Design the belly cover of a cargo drone: it shields live copper bars from rain and fingers, and comes off downward for service.

Datum: the aircraft's centre on the seam with the upper cover; x across, y aft, in mm.
- Body at the seam: 328 wide, from y = −520 to 443, with shoulders round the arms to x = ±197.
- Four arm tubes, 54 over flats, leave at 40° to the cross axis toward the rotors at (±735, ±760), centred 33 below the seam.
- A separate nose fills the space ahead of y = −362, down to 76.
- Live parts reach 154 down. M3 posts end at 166, at (±32, ±246).
- Load hangers, 12 × 30, pass down at (±43, ±178); a camera mount, 54 in diameter, with a camera 100 wide below the cover, at (0, −390).
- Ten frame brackets take screws 10 below the seam: at y = ±45 and ±170 on both sides, and x = ±60 on the tail.
- Cooling air leaves at the tail; rain must drain.
- 100 a year.

The belly is a tray 168 mm deep, so I vacuum form it in PC-ABS and rout the openings; one mould suits 100 a year. The tray has about 1.9 times the area of its mouth, so the sheet starts at 4 mm to leave the drawn 2 mm on average; the corners come out thinner. The walls lean in by 1.5° toward the bottom to release it.

Because the cover drops straight down past the arms, their openings are notches that run up to the rim. They are 55.2 mm wide, 0.6 mm clear of the tube on each side, and end 0.6 mm below it.

The hangers pass through 16 × 34 mm openings with 2 mm all round, which also drain the belly. The camera mount has a 60 mm hole. The camera, 100 mm wide, doesn't pass through it, so it must come off its mount before the cover can come down. Ahead of y = −362 mm the upper part is cut away for the nose, and a chin remains below it.

Twenty-one 8 mm holes in the tail let the air out. Four M3 screws hold the floor and ten side screws the rim, at most 125 mm apart along the flanks and the tail. The thin edge can still gape where it has none: over some 190 mm between each rear arm and the tail screws, and over 50 mm between each front arm and the nose. The two long stretches need one more bracket and screw each, about midway, before the cover is made.

CAD program (CadQuery, mm):

```python
"""Lower shell. z runs up from the arms' plane, which lies 33 below the seam."""

import math
import cadquery as cq

POD_X = 735
ARM_ANGLE = 40
POD_Y = 760
SHOULDER_AT = 745
ROOT_TUBE = (54, 11, 7, 3)
EDGE_R, SHELL_WALL, SEAM_Z, SHELL_DRAFT, SHOULDER_DRAFT = 6, 2, 33, 1.5, 6
NOSE_Y, ROOF_Z, BELLY_Z = -520, 166, -135
NOSE_TIP, CHEEK, TEMPLE, FLANK = (44, NOSE_Y + EDGE_R), (107, -437), (144, -350), (158, -235)  # centres of the edge radii
CHINES = {NOSE_TIP: -43, CHEEK: -56, TEMPLE: -68, FLANK: -72}  # where the sides break toward the belly
FACETS = [(58, -235, ROOF_Z - EDGE_R), (106, -190, ROOF_Z - EDGE_R), (119, -205, 143), (115, -270, -119), (44, -368, BELLY_Z + EDGE_R)]  # repeated aft
SHOULDER_END, SHOULDER_BASE = (48, -30), [(130, -275), (146, -195)]  # across the arm; in plan
SHOULDER_LOW, SHOULDER_TOP, SHOULDER_RIDGE = (-40, -52), (46, 59), 10  # at the end and at the base
HOOD_Y = -362
HOOD_LOW = -43
CROSS_Y = 178
RIM_SIDES = (-170, -45, 45, 170)
RIM_TAIL = 60
RIM_SCREW_Z = 23
HANGER_X = 43
HANGER_W = 30
HANGER_T = 12
BELLY_POST = (32, 246)
GIMBAL_Y = -390
MOUNT_D = 54
CLEAR = {2: 2.4, 2.5: 2.9, 3: 3.4, 4: 4.5, 5: 5.5, 6: 6.6}
Z = cq.Vector(0, 0, 1)


def polar(r, degrees):
    return cq.Vector(r * math.cos(math.radians(degrees)), r * math.sin(math.radians(degrees)), 0)


def corners(x, y):
    return [(x, y), (-x, y), (-x, -y), (x, -y)]


def arm_point(along, across=0):
    """Plan position on the front right arm."""
    return cq.Vector(POD_X, -POD_Y, 0) - polar(along, -ARM_ANGLE) + polar(across, 90 - ARM_ANGLE)


ROOT_HALF = ROOT_TUBE[0] / 2


def convex_polyhedron(points, tolerance=1e-6):
    """The convex hull of the points, with one face per plane."""
    points = [cq.Vector(*p) for p in points]
    sides = {}  # corner indices of each face: its normal
    for i in range(len(points)):
        for j in range(i):
            for k in range(j):
                normal = (points[j] - points[i]).cross(points[k] - points[i])
                if normal.Length < tolerance:
                    continue
                normal = normal.normalized()
                heights = [normal.dot(p) for p in points]
                level = heights[i]
                if max(heights) - level < tolerance or level - min(heights) < tolerance:
                    sides[frozenset(m for m, h in enumerate(heights) if abs(h - level) < tolerance)] = normal

    faces = []
    for indices, normal in sides.items():
        outline = [points[m] for m in indices]
        centre = sum(outline, cq.Vector(0, 0, 0)) * (1 / len(outline))
        u = outline[0] - centre
        v = normal.cross(u)
        outline = sorted(outline, key=lambda p: math.atan2((p - centre).dot(v), (p - centre).dot(u)))
        faces.append(cq.Face.makeFromWires(cq.Wire.makePolygon(outline, close=True)))
    return cq.Solid.makeSolid(cq.Shell.makeShell(faces))


def rounded_hull(points, depth):
    grown = cq.Workplane(obj=convex_polyhedron(points)).shell(EDGE_R - depth)
    outer = max(grown.shells().vals(), key=lambda s: s.Area())
    return cq.Solid.makeSolid(outer)


def leaning(plan, corner, z, draft=SHELL_DRAFT):
    """A corner of a plan at the seam, carried to that height along walls that lean in."""
    k = plan.index(corner)
    before, after = ((cq.Vector(*plan[i % len(plan)], 0) - cq.Vector(*corner, 0)).normalized() for i in (k - 1, k + 1))
    shift = (before + after) * (abs(z - SEAM_Z) * math.tan(math.radians(draft)) / before.cross(after).Length)
    return corner[0] + shift.x, corner[1] + shift.y, z


def skin(depth):
    """The fuselage with its four shoulders, so far under its surface."""
    half = [*CHINES, *((x, -y) for x, y in (FLANK, TEMPLE, CHEEK))]
    plan = [*half, *((-x, y) for x, y in half[::-1])]
    points = [
        *((x, y, SEAM_Z) for x, y in half),
        *(leaning(plan, (x, y), CHINES[x, -abs(y)]) for x, y in half),
        *FACETS,
        *((x, -y, z) for x, y, z in FACETS),
    ]
    hull = rounded_hull([*points, *((-x, y, z) for x, y, z in points)], depth)

    ends = [arm_point(SHOULDER_AT + EDGE_R, across) for across in SHOULDER_END]
    plan = [*((end.x, end.y) for end in ends), *SHOULDER_BASE]
    top = [cq.Vector(*leaning(plan, corner, SHOULDER_TOP[k // 2], SHOULDER_DRAFT)) for k, corner in enumerate(plan)]
    top[0] = top[0] + (top[1] - top[0]).normalized() * (SHOULDER_END[0] - SHOULDER_RIDGE)
    shoulder = [
        *((x, y, SEAM_Z) for x, y in plan),
        *(leaning(plan, corner, SHOULDER_LOW[k // 2]) for k, corner in enumerate(plan)),
        *(p.toTuple() for p in top),
    ]
    shoulders = [rounded_hull([(a * x, b * y, z) for x, y, z in shoulder], depth) for a, b in corners(1, 1)]
    return cq.Workplane(obj=hull.fuse(*shoulders).clean())


def facet(a, b, along, z):
    """A plane on the side from a to b, so far along it, facing out."""
    way = (cq.Vector(*b, 0) - cq.Vector(*a, 0)).normalized()
    level = way.cross(Z)
    level = level * math.copysign(1, level.dot(cq.Vector(*a, 0)))
    draft = math.radians(SHELL_DRAFT)
    out = level * math.cos(draft) - Z * math.sin(draft)
    origin = cq.Vector(*a, z) + way * along - level * ((SEAM_Z - z) * math.tan(draft)) + out * EDGE_R
    return cq.Plane(origin, xDir=Z.cross(level), normal=out)


def wall_hole(seat, d):
    return cq.Workplane(seat).workplane(offset=1).circle(d / 2).extrude(-(SHELL_WALL + 2)).val()


TAIL = (-CHEEK[0], -CHEEK[1]), (CHEEK[0], -CHEEK[1])
RIM_FACETS = [*(((side * FLANK[0], FLANK[1]), (side * FLANK[0], -FLANK[1]), y - FLANK[1]) for side in (-1, 1) for y in RIM_SIDES),
              *((*TAIL, CHEEK[0] + side * RIM_TAIL) for side in (-1, 1))]
RIM_SEATS = [facet(*place, RIM_SCREW_Z) for place in RIM_FACETS]
SIDE_WALL_HOLES = [*(wall_hole(seat, CLEAR[3]) for seat in RIM_SEATS),
                   *(wall_hole(facet(*TAIL, CHEEK[0] + 13 * k, z), 8) for k in range(-3, 4) for z in (-14, 0, 14))]  # air outlets
NOTCH_LOW = -ROOT_HALF - 0.6


def make_lower_shell():
    belly = cq.Workplane("XY", origin=(0, 0, BELLY_Z - 1))
    shell = belly.rect(600, 1200).extrude(SEAM_Z - BELLY_Z + 1).intersect(skin(0)).cut(skin(SHELL_WALL))

    gimbal_opening = belly.center(0, GIMBAL_Y).circle((MOUNT_D + 6) / 2).extrude(41)
    hanger_openings = (
        belly.pushPoints(corners(HANGER_X, CROSS_Y))
        .rect(HANGER_T + 4, HANGER_W + 4)
        .extrude(41)
        .edges("|Z")
        .fillet(3.2)
    )
    shell = shell.cut(gimbal_opening).cut(hanger_openings)

    spot = arm_point(SHOULDER_AT - 4)
    root_notch = (
        cq.Workplane("XY")
        .box(36, -2 * NOTCH_LOW, SEAM_Z - NOTCH_LOW, centered=(True, True, False))
        .edges("|Z")
        .fillet(6.5)
    )
    for a, b in corners(1, 1):
        turned = root_notch.rotate((0, 0, 0), (0, 0, 1), -a * b * ARM_ANGLE)
        shell = shell.cut(turned.translate((a * spot.x, b * spot.y, NOTCH_LOW)))

    hood = cq.Workplane("XY", origin=(0, HOOD_Y - 100, HOOD_LOW)).rect(400, 200).extrude(SEAM_Z - HOOD_LOW)
    shell = shell.cut(hood)

    belly_holes = belly.pushPoints(corners(*BELLY_POST)).circle(CLEAR[3] / 2).extrude(SHELL_WALL + 2)
    side_wall_holes = cq.Workplane(obj=cq.Compound.makeCompound(SIDE_WALL_HOLES))
    return shell.cut(belly_holes).cut(side_wall_holes)


result = make_lower_shell()
```
